We need a small conductor that brings 60 A from a roof charging contact down to a cable. Measure everything from the underside of the contact, downward.

- Above: the contact, a 2 mm copper plate with an 8 mm hole. The post is joined there for good, and nothing may stand above the plate.
- 0 to 3 mm: a plastic deck with a 12.6 mm hole round the post.
- 26 mm: the rim of a rubber grommet in the hatch, partly under the post.
- 28 mm: a metal hatch, which must not be touched.
- The cable ends in an M6 ring terminal, 12 mm wide and 1.2 mm thick. It is fixed with an M6 × 12 cap screw (head 6 mm high) and a 1.6 mm washer, at 4 N m. Service staff undo it now and then.

Dry hall, 48 V. Quantity: 2,000 a year.

I turn it from 12 mm copper bar. That passes the deck's 12.6 mm hole and matches the terminal's width, so the current crosses from face to face rather than through the screw.

The body is 16 mm long. Terminal, washer and screw head add 8.8 mm, which ends at 24.8 mm and leaves 1.2 mm to the grommet and 3.2 mm to the hatch. A 7.9 mm spigot, 2 mm long, fits the contact's 8 mm hole with a gap for braze and ends flush with its top.

The M6 thread is 11 mm deep, and the screw fills 9.2 mm of it, about 1.5 diameters, which suits soft copper. With the drill's run-out and point the hole is 16.5 mm deep, so 1.5 mm of the 18 mm stays closed at the top. The thinnest section, at the spigot's root, has 47 mm², or 1.3 A/mm². The post is nickel-plated with the contact after brazing.

CAD program (CadQuery, mm):

```python
"""Contact post. Brazed under a charge contact; the lead's terminal is screwed to its end with 4 N m, face to face. z = 0 is the contact's underside, and Z points up."""

import cadquery as cq

CONTACT_SIZE = (125, 184, 2)
CONTACT_POST = (12, 16)
CONTACT_SPIGOT = 8
PITCH = {3: 0.5, 4: 0.7, 5: 0.8, 6: 1, 8: 1.25, 16: 2}


def drill_depth(thread, depth):
    """A blind thread is drilled four pitches deeper."""
    return depth + 4 * PITCH[thread]


def drill(thread, depth):
    """Cutter for a blind threaded hole, upwards from z = 0. Threads are plain, at their major diameter."""
    r = thread / 2
    core = r - PITCH[thread] / 2
    end = drill_depth(thread, depth)
    return (
        cq.Workplane("XZ")
        .polyline([(0, 0), (r, 0), (r, depth), (core, depth), (core, end), (0, end + 0.6 * core)])
        .close()
        .revolve(360, (0, 0, 0), (0, 1, 0))
    )


POST_SPIGOT, POST_THREAD = CONTACT_SPIGOT - 0.1, (6, 11)

(d, length), r, t = CONTACT_POST, POST_SPIGOT / 2, CONTACT_SIZE[2]
post = cq.Workplane("XY").circle(d / 2).extrude(-length)
spigot = cq.Workplane("XY").circle(r).extrude(t).faces(">Z").edges().chamfer(0.3)

result = post.union(spigot).cut(drill(*POST_THREAD).translate((0, 0, -length)))
```
